Left half of a drone's detachable tail: body, fin and a housing for the tail rotor's tilt unit. Datum: x from the plane of symmetry, y aft from the nose tip, z up from the belly, mm.
- Joint with the main body at y 580: about 122 wide, z 10 to 162. A coupling frame, a plate 1.5 thick with its edge 5 inside the body's outline, is bonded flush into the tail's front end.
- Inside: boom 25 diameter at z 82, ending at y 1340; fin spar 12 diameter at y 1327, up to z 351, in sockets 16.5 across. These carry the rotor's 15 N and the landing foot below.
- Tilt unit: axis at y 1256, z 345; x ±21.5, back to y 1334. Serviced from above.
- Tailplane pivot at y 1078, z 135, on a post 17 wide.
- Satellite receiver at y 743, z 114 to 152, looking up.
- Elevator servo reached through an opening at y 826 to 906 above z 104.
- Cable bundles of 5 run to the tilt unit.
- Tail mass is critical. 500 a year.

Boom and spar carry the thrust, and every gram here shifts the balance aft, so this half is a thin foam shell, moulded and parted on the plane of symmetry. Body, fin and housing come in one piece, without joints to fill.

The body wall is 3.8 mm. The fin tapers from a 176 to a 139 mm chord but stays 24 mm thick at the top, which leaves about 3 mm of foam each side of the spar's socket. It is hollow, with two ribs 10 mm wide at z 150 and 280. They are bonded to the spar and give the cables a place to be taped; a duct 14 mm wide over both halves passes them.

A hump to z 160 covers the receiver. A low pylon, 29 mm thick at its top, surrounds the tailplane post with 3 to 6 mm of foam each side. The housing is open above, as is the body over the elevator servo, for separate covers.

CAD program (CadQuery, mm):

```python
"""Rear fuselage left."""

import math
import cadquery as cq

ALL = (-1500, 1500)
SNUG = 0.1
FUSELAGE = [(0, 1, 54, 56, 55, 2, 2), (1, 5, 50, 60, 55, 2, 2), (5, 12, 43, 67, 55, 2, 2), (20, 23, 33, 80, 55, 2, 2.1), (60, 39, 21, 98, 55, 2.1, 2.2),
            (115, 52, 12, 117, 57, 2.1, 2.3), (180, 62, 6, 136, 60, 2.1, 2.5), (250, 69, 2, 153, 63, 2.1, 2.7), (330, 72, 0, 167, 67, 2.2, 2.8),
            (410, 72, 0, 173, 70, 2.2, 2.8), (500, 68, 3, 170, 75, 2.2, 2.7), (600, 59, 12, 160, 80, 2.2, 2.4), (720, 48, 26, 147, 84, 2.1, 2.2),
            (860, 37, 40, 133, 86, 2, 2), (1020, 28, 53, 120, 86, 2, 2), (1200, 23, 60, 110, 85, 2, 2), (1340, 20, 62, 103, 82, 2, 2),
            (1395, 14, 68, 95, 81, 2, 2), (1409, 7, 74, 88, 81, 2, 2), (1412, 1, 80, 82, 81, 2, 2)]
HUMP = [(712, 2, 128, 140, 134, 2, 2), (718, 9, 126, 154, 134, 2.6, 2), (730, 14, 124, 160, 134, 3.2, 2), (755, 14, 124, 160, 134, 3.2, 2), (778, 9, 124, 149, 132, 2.5, 2), (795, 2, 126, 136, 131, 2, 2)]
POD_WALL = 7
NACELLE_WALL = 4.5
SKIN = 3.8
COUPLE_Y = 580
MAGNET_D = (10, 6)
MAGNET_T = 3
BAY_Y = (268, 490)
GNSS, GNSS_BOX, HELIX = (0, 743, 114), (26, 44, 10), (18, 28)
FIN_EDGE = 6  # trailing edge that bead foam can fill
PYLON = [(104, 1005, 1145, 36), (118, 1026, 1128, 30), (130, 1037, 1118, 29)]
FIN = [(88, 1224, 1400, 27), (130, 1234, 1399, 26), (342, 1256, 1395, 24)]
FIN_SOLID, FIN_TAPES, FIN_RIB, FIN_LAND = (8, 27), (150, 280), 10, 28  # solid edges of the fin; heights and width of its ribs; their land round the spar
FIN_ROOM_X, TAIL_CONE_Y = 8.4, (1346, 1372, 1396)  # half width of the fin's room; stations of the tail cone's
HEAD = [(-30, 21, -20, 20, 0, 2.4, 2.4), (0, 26, -24, 24, 0, 3, 3), (30, 26, -24, 24, 0, 2.8, 2.8), (64, 26, -23, 23, 0, 2.6, 2.6), (105, 21, -20, 20, 0, 2.1, 2.1),
        (148, 13, -13, 13, 0, 2, 2), (165, 7, -7, 7, 0, 2, 2), (169, 1, -1, 1, 0, 2, 2)]
TAIL_Y, TAIL_Z = 1256, 345
NOSE_R, NOTCH_X, NOTCH_Y, POD_ROWS = 27, 10.5, 10.5, 22
COVER_Z = -4
HEAD_COVER_Y = 128
BOOM_COVER_Y = (826, 906)
BOOM_COVER_Z = 104
HEAD_MAGNET = (0, 71, 11)
PLATE = 1.5
REAR_FRAME_Y = BAY_Y[1]
FRAME_INSET = 5
BOOM_D, BOOM_Y, BOOM_Z = 25, (REAR_FRAME_Y, 1340), 82
FIN_SPAR_D = 12
FIN_SPAR_Y = 1327
FIN_SOCKET_D = 16.5
SKID_Z = 50
FIN_KEY_Z = (110, 330)
EAR_X = (4.5, 9)
TAB_END = -12
NOTCH_END = TAB_END + 2
MODULE = 1
CRADLE_TEETH = 36
SERVO_TEETH = 20
GEAR_W = 4.5
GEAR_GAP = MODULE * (CRADLE_TEETH + SERVO_TEETH) / 2
CRADLE_GEAR_D, SERVO_GEAR_D = MODULE * (CRADLE_TEETH + 2), MODULE * (SERVO_TEETH + 2)
CHEEK_X = (15.1, 19)
PIN_HEAD = 1.5
FORK_X, FORK_Y, FORK_Z, SOCKET_L, GUSSET_END = -21.3, (12, 64), (-9.2, 8), 22, 78
ELEVATOR_PIVOT = (0, 1078, 135)
PYLON_SLOT = (8.6, (ELEVATOR_PIVOT[1] - 22, ELEVATOR_PIVOT[1] + 8))  # half width and ends, for post and horn


def span(half, mid=0):
    return mid - half, mid + half


def slab(x, y, z):
    (x0, x1), (y0, y1), (z0, z1) = sorted(x), sorted(y), sorted(z)
    return cq.Solid.makeBox(x1 - x0, y1 - y0, z1 - z0, cq.Vector(x0, y0, z0))


def rod(a, b, d):
    way = cq.Vector(b) - cq.Vector(a)
    return cq.Solid.makeCylinder(d / 2, way.Length, cq.Vector(a), way)


def magnet_seat(at, d=MAGNET_D[1]):
    return cq.Solid.makeCylinder((d + SNUG) / 2, MAGNET_T, cq.Vector(at))


def row_at(rows, knots, s):
    """The row at s, on curves through the given rows that never overshoot them."""
    rates = [[(v - u) / (t1 - t0) for u, v in zip(a, b)] for a, b, t0, t1 in zip(rows, rows[1:], knots, knots[1:])]
    slopes = [rates[0], *([2 * p * q / (p + q) if p * q > 0 else 0 for p, q in zip(a, b)] for a, b in zip(rates, rates[1:])), rates[-1]]
    k = min(max(sum(t <= s for t in knots) - 1, 0), len(rows) - 2)
    h = knots[k + 1] - knots[k]
    t = (s - knots[k]) / h
    return [(1 + 2 * t) * (1 - t) ** 2 * a + t * (1 - t) ** 2 * h * p + t * t * (3 - 2 * t) * b + t * t * (t - 1) * h * q
            for a, b, p, q in zip(rows[k], rows[k + 1], slopes[k], slopes[k + 1])]


def station(rows, at):
    return row_at(rows, [r[0] for r in rows], at)


def faired(rows, count):
    """Rows that lie closer toward both ends, where the outline turns most."""
    knots = [0]
    for a, b in zip(rows, rows[1:]):
        knots.append(knots[-1] + math.hypot(b[0] - a[0], max(abs(v - u) for u, v in zip(a[1:4], b[1:4]))))
    return [row_at(rows, knots, knots[-1] * (1 - math.cos(math.pi * k / (count - 1))) / 2) for k in range(count)]


def ring(y, half, bottom, top, mid, above, below):
    """24 points round a section, from its widest line."""
    points = []
    for k in range(24):
        c, s = math.cos(k * math.pi / 12), math.sin(k * math.pi / 12)
        n, high = (above, top - mid) if s > 0 else (below, mid - bottom)
        r = (abs(c) ** n + abs(s) ** n) ** (-1 / n)
        points.append(cq.Vector(half * r * c, y, mid + high * r * s))
    return points


def inset(rows, wall):
    return [(y, half - wall, bottom + wall, top - wall, *rest) for y, half, bottom, top, *rest in rows]


def body(rows, count=20):
    rings = [ring(*r) for r in faired(rows, count)]
    return cq.Solid.makeLoft([
        cq.Wire.assembleEdges([cq.Edge.makeSpline(p[16:] + p[:16], periodic=True, parameters=list(range(25)))])
        for p in rings
    ])


def former(y, wall, reach):
    """The fuselage's section at y, less a wall, in arcs, extruded by reach both ways."""
    p = ring(*inset([station(FUSELAGE, y)], wall)[0])
    outline = cq.Wire.assembleEdges([cq.Edge.makeThreePointArc(p[k], p[k + 1], p[(k + 2) % 24]) for k in range(0, 24, 2)])
    return cq.Solid.extrudeLinear(outline, [], cq.Vector(0, 2 * reach, 0)).translate(cq.Vector(0, -reach, 0))


def foil_height(s, thick):
    """Half thickness of a NACA four-digit section with a blunt trailing edge."""
    return 5 * thick * (0.2969 * s ** 0.5 - 0.126 * s - 0.3516 * s ** 2 + 0.2843 * s ** 3 - 0.1036 * s ** 4) + FIN_EDGE / 2 * s * s


def foil(at, nose, tail, thick):
    points = []
    for k in range(-12, 13):
        s = 1 - math.cos(k * math.pi / 24)
        points.append(cq.Vector(math.copysign(1, k) * foil_height(s, thick), nose + s * (tail - nose), at))
    return cq.Wire.assembleEdges([cq.Edge.makeSpline(points, parameters=list(range(25))), cq.Edge.makeLine(points[-1], points[0])])


def fin(rows, count=8):
    return cq.Solid.makeLoft([foil(*r) for r in faired(rows, count)])


def skin():
    return body(FUSELAGE, 48)


def room(wall):
    return body(inset(FUSELAGE[3:-3], wall), 30)


def pod_trim():
    return (
        cq.Workplane("YZ")
        .center(-25, 0)
        .rect(40, 80)
        .extrude(40, both=True)
        .cut(cq.Workplane("YZ").circle(NOSE_R).extrude(40, both=True))
    )


def pod(rows):
    """A nacelle or the fin's head, its nose rounded about the tilt axis."""
    return cq.Workplane(obj=body(rows, POD_ROWS)).cut(pod_trim())


def unit_room():
    """Room for a tilt unit and the notch in which its cradle swings."""
    gears = EAR_X[1] + GEAR_W + 0.7
    gusset = (
        cq.Workplane("XY", origin=(0, 0, FORK_Z[0]))
        .polyline([(FORK_X - 0.1, FORK_Y[1]), (0.1 - FORK_X, FORK_Y[1]), (15, GUSSET_END + 9), (-15, GUSSET_END + 9)])
        .close()
        .extrude(FORK_Z[1] - FORK_Z[0])
    )
    gear_slot = (
        cq.Workplane("YZ")
        .center(GEAR_GAP / 2, 0)
        .slot2D(GEAR_GAP + SERVO_GEAR_D + 2, SERVO_GEAR_D + 2)
        .extrude(gears, both=True)
    )
    return (
        cq.Workplane(obj=slab(span(0.1 - FORK_X), (FORK_Y[0] - 1, FORK_Y[1] + 0.1), FORK_Z))
        .union(gusset)
        .union(slab(span(CHEEK_X[1] + PIN_HEAD + 0.4), (-8, FORK_Y[0]), FORK_Z))
        .union(rod((-gears, 0, 0), (gears, 0, 0), CRADLE_GEAR_D + 1.2))
        .union(gear_slot)
        .union(slab(span(NOTCH_X), (-40, NOTCH_Y), (0, 40)))
        .union(slab(span(NOTCH_X), (-40, NOTCH_END), (-40, 0)))
    )


def cover_zone(end):
    """Its seam lies below the tilt axis, so that a driver reaches pivot pins and servo screws."""
    return slab(span(30), (-40, end), (COVER_Z, 40))


def boom_cover_zone():
    return slab(span(50), BOOM_COVER_Y, (BOOM_COVER_Z, 150))


def head_rooms():
    gears, hollow = EAR_X[1] + GEAR_W + 0.7, (NOTCH_Y + NACELLE_WALL, FORK_Y[1] - 2)
    # the cover is hollow over the servo
    servo_room = cq.Workplane(obj=body(inset(HEAD[1:4], NACELLE_WALL), 4)).intersect(slab(ALL, hollow, (FORK_Z[1], 40)))
    return (
        cq.Workplane(obj=body(inset(HEAD[3:6], NACELLE_WALL), 6))  # for the motor's plug
        .intersect(slab(ALL, (GUSSET_END, HEAD_COVER_Y - 5), ALL))
        .union(servo_room)
        .union(slab(span(gears), (0, GEAR_GAP), (0, 16)))
        .union(unit_room())
        .union(magnet_seat(HEAD_MAGNET))
        .union(slab(span(gears), (GEAR_GAP, GUSSET_END + 8), (-15, 0)))
        .union(rod((*HEAD_MAGNET[:2], 0), HEAD_MAGNET, MAGNET_D[1] + 3.2))
    )


def rear_outside():
    return (
        cq.Workplane(obj=skin())
        .intersect(slab(ALL, (COUPLE_Y, ALL[1]), ALL))
        .union(body(HUMP, 14))
        .union(fin(PYLON, 5))
        .union(fin(FIN))
        .union(pod(HEAD).translate((0, TAIL_Y, TAIL_Z)))
    )


def fin_room():
    """Fin and tail cone are shells; two ribs are bonded to the spar and carry the looms' tapes"""
    (front, rear), land = FIN_SOLID, span(FIN_LAND / 2, FIN_SPAR_Y)
    part = (
        cq.Workplane(obj=fin([(z, nose + front, tail - rear, thick - 2 * SKIN) for z, nose, tail, thick in FIN]))
        .intersect(slab(span(FIN_ROOM_X), ALL, (0, TAIL_Z - SOCKET_L - SKIN)))
        .cut(slab(ALL, (land[0], TAIL_CONE_Y[0]), (0, FIN_KEY_Z[0] + FIN_RIB)))  # seat of the fin's node
    )
    for z in FIN_TAPES:
        part = part.cut(slab(ALL, (0, land[1]), span(FIN_RIB / 2, z)))
    return part.union(body(inset([station(FUSELAGE, y) for y in TAIL_CONE_Y], SKIN), 4))


def rear_rooms():
    part = (
        cq.Workplane(obj=room(SKIN))
        .intersect(slab(ALL, (COUPLE_Y + 8, FIN_SPAR_Y - 14), ALL))
        .union(former(COUPLE_Y, POD_WALL, 9))
        .union(former(COUPLE_Y, FRAME_INSET, PLATE))
        .union(rod(GNSS, (*GNSS[:2], GNSS[2] + GNSS_BOX[2] + HELIX[1]), HELIX[0] + SNUG))
        .union(slab(span(PYLON_SLOT[0]), PYLON_SLOT[1], (BOOM_Z, ELEVATOR_PIVOT[2])))
        .union(rod((0, FIN_SPAR_Y - 15, BOOM_Z), (0, BOOM_Y[1] + 1.5, BOOM_Z), BOOM_D + 3 + SNUG))
        .union(rod((0, FIN_SPAR_Y, SKID_Z), (0, FIN_SPAR_Y, TAIL_Z), FIN_SPAR_D + SNUG))
    )
    for reach in ((BOOM_Z, BOOM_Z + 38), (TAIL_Z - SOCKET_L, TAIL_Z + FORK_Z[1])):
        part = part.union(rod((0, FIN_SPAR_Y, reach[0]), (0, FIN_SPAR_Y, reach[1]), FIN_SOCKET_D + SNUG))
    # cable duct in the fin
    duct = (
        cq.Workplane("YZ")
        .polyline([(1250, 95), (FIN_SPAR_Y - 11, 95), (FIN_SPAR_Y - 11, TAIL_Z), (1278, TAIL_Z)])
        .close()
        .extrude(7, both=True)
    )
    return (
        part.union(duct)
        .union(fin_room())
        .union(head_rooms().translate((0, TAIL_Y, TAIL_Z)))
        .union(cover_zone(HEAD_COVER_Y).translate(cq.Vector(0, TAIL_Y, TAIL_Z)))
        .union(boom_cover_zone())
    )


def make_rear_fuselage_left():
    return rear_outside().cut(rear_rooms()).intersect(slab((0, 100), ALL, ALL))


result = make_rear_fuselage_left()
```
